This frame carries a 1.8 kg indoor contest robot, 200 a year; sizes run from its centre line and floor underside, y rearward from the upright axis of the robot's arm. Two gearmotors (25 diameter, boss 7, two M3 17 apart fore and aft) sit at y 61, 20 up, faces 160 apart, and two M4 wheel axles seat at y -26, 20 up, 164 apart, where a wheel can push up with 43 N, 16 mm farther out. M3 screws hold deck posts at (±43, 77.5), (±58, 112), (±58, 33) and (±58, -46), a battery cradle at (±61, 96.5) and line sensors at (±39, -26), whose 85 x 12.2 snout passes down at y -44.9; a 16 x 1 strap passes at y 82 and round the tail at y 118, a screwdriver must reach up at (±72.5, 33.8), (±70.1, -40.5) and (±56, -11.5), and the decks start 42 up.

Motors and axles must stay in line, so one piece should locate all four. I use a U of 2 mm 5052 sheet, laser cut and bent up on both sides, 164 mm over the flanges: motors seat on the inner faces, axles on the outer. Holes near the bends are drilled afterwards, so that bending can't pull them oval.

The wheel's push bends the flange by 43 x 16 = 690 N mm. Spread over about 40 mm of flange, that is 6 x 690 / (40 x 2²) = 26 MPa, far below the sheet's yield of about 190. The flanges are 36 mm high, which covers the motors' tops at 32.5 and stays 6 under the decks. Their upper corners are cut off by 14 mm.

The snout's opening has 0.3 mm of play all round. The strap's slot is 20 x 3, and the driver holes are 6 mm; at (±56, -11.5) the driver goes up through the front windows. Four large windows take out about 33 g.

The part in FreeCAD (millimetres):

```python
"""Chassis. The flanges carry motors and omni axles"""

import FreeCAD as App
import Part
from FreeCAD import Vector
from math import cos, radians, sin

M3_CLEAR = 3.4
SLIP = 0.3
BASE_W, BASE_FRONT, BASE_REAR = 164, -58, 118
CHASSIS_Z, CHASSIS_T, CHASSIS_H = 10, 2, 36
DRIVER_HOLE = 6
CHASSIS_WINDOWS = [(45, 3, 44, 42), (46, 60, 48, 26)]  # x, y, width, length, on both sides
REAR_POSTS = [(side * x, y) for x, y in ((43, 77.5), (58, 112)) for side in (1, -1)]
MIDDLE_POSTS = [(side * 58, y) for y in (-46, 33) for side in (1, -1)]
WING_SCREW = (56, -11.5)
REAR_TRAY, FRONT_TRAY = (94, 25, 52, 66, 26), (95, -30, 42, 55, 20)
TRAY_SCREW = 14  # each side of the tray's centre
WHEEL_D = 60
DRIVE_Y = 61
OMNI_Y = -26
AXLE_Z = WHEEL_D / 2
MOTOR_SCREWS = 17
MOTOR_BOSS = 7
AXLE_HOLE = 4.2
BATTERY = (106, 35, 28)
BATTERY_Y = BASE_REAR - BATTERY[1] / 2  # at the very tail, where it balances the stretched arm
CRADLE_SCREW = (61, -4)
STRAP_W, STRAP_T = 16, 1
LINE_AT = (0, -36)
LINE_HOLES = [(39, 10), (-39, 10)]
SHROUD = (85, 12.2)
SHROUD_Y = -8.9
SIDES = (1, -1)


def polar(radius, angle):
    return radius * cos(radians(angle)), radius * sin(radians(angle))


def shifted(origin, points):
    return [(origin[0] + x, origin[1] + y) for x, y in points]


def tray_screws(tray):
    """Where a right-hand tray is held: the inner point stands on a post."""
    return [polar(tray[0] + offset, tray[1]) for offset in (-TRAY_SCREW, TRAY_SCREW)]


WING_POSTS = [WING_SCREW, tray_screws(REAR_TRAY)[0], tray_screws(FRONT_TRAY)[0]]
DRIVER_HOLES = [(side * x, y) for x, y in WING_POSTS[1:] for side in SIDES]
CRADLE_SCREWS = [(side * CRADLE_SCREW[0], BATTERY_Y + CRADLE_SCREW[1]) for side in SIDES]


def channel(width, height, wall, start, end):
    """A U of bent sheet along y, its underside on z = 0, bent at one thickness."""

    def bends(box):
        return [e for e in box.Edges if e.CenterOfMass.z < height / 4 and abs(e.CenterOfMass.x) > wall]

    outer = Part.makeBox(width, end - start, height, Vector(-width / 2, start, 0))
    outer = outer.makeFillet(2 * wall, bends(outer))
    inner = Part.makeBox(width - 2 * wall, end - start, height, Vector(-width / 2 + wall, start, wall))
    inner = inner.makeFillet(wall, bends(inner))
    return outer.cut(inner)


def window(x, y, width, length, radius):
    """A cutter through the floor with rounded corners, centred on x, y."""
    box = Part.makeBox(width, length, CHASSIS_T, Vector(x - width / 2, y - length / 2, 0))
    corners = [e for e in box.Edges if abs(e.CenterOfMass.z - CHASSIS_T / 2) < 0.01]
    return box.makeFillet(radius, corners)


def slot(x, y, length, width):
    """A cutter through the floor with round ends, centred on x, y."""
    r = width / 2
    c = length / 2 - r
    a, b = Vector(x - c, y - r, 0), Vector(x + c, y - r, 0)
    d, e = Vector(x + c, y + r, 0), Vector(x - c, y + r, 0)
    wire = Part.Wire([
        Part.LineSegment(a, b).toShape(),
        Part.Arc(b, Vector(x + c + r, y, 0), d).toShape(),
        Part.LineSegment(d, e).toShape(),
        Part.Arc(e, Vector(x - c - r, y, 0), a).toShape(),
    ])
    return Part.Face(wire).extrude(Vector(0, 0, CHASSIS_T))


def side_hole(y, radius):
    """A cutter through both flanges at the height of the axles."""
    return Part.makeCylinder(radius, 2 * BASE_W, Vector(-BASE_W, y, AXLE_Z - CHASSIS_Z), Vector(1, 0, 0))


chassis = channel(BASE_W, CHASSIS_H, CHASSIS_T, BASE_FRONT, BASE_REAR)
chassis = chassis.makeChamfer(14, [
    e for e in chassis.Edges if e.CenterOfMass.z > CHASSIS_H - 0.01 and e.Length < 2 * CHASSIS_T
])

cuts = []
for x, y in REAR_POSTS + MIDDLE_POSTS + CRADLE_SCREWS + shifted(LINE_AT, LINE_HOLES):
    cuts.append(Part.makeCylinder(M3_CLEAR / 2, CHASSIS_T, Vector(x, y, 0)))
for x, y in DRIVER_HOLES:
    # a driver reaches the side decks' screws from below
    cuts.append(Part.makeCylinder(DRIVER_HOLE / 2, CHASSIS_T, Vector(x, y, 0)))
cuts.append(window(0, LINE_AT[1] + SHROUD_Y, SHROUD[0] + 2 * SLIP, SHROUD[1] + 2 * SLIP, 1))
cuts.append(slot(0, BATTERY_Y - BATTERY[1] / 2 - STRAP_T, STRAP_W + 4, 3 * STRAP_T))
for x, y, width, length in CHASSIS_WINDOWS:
    for side in SIDES:
        cuts.append(window(side * x, y, width, length, 6))

cuts.append(side_hole(DRIVE_Y, MOTOR_BOSS / 2 + 0.15))
for side in SIDES:
    cuts.append(side_hole(DRIVE_Y + side * MOTOR_SCREWS / 2, M3_CLEAR / 2))
cuts.append(side_hole(OMNI_Y, AXLE_HOLE / 2))

result = chassis.cut(cuts)
Part.show(result)
```
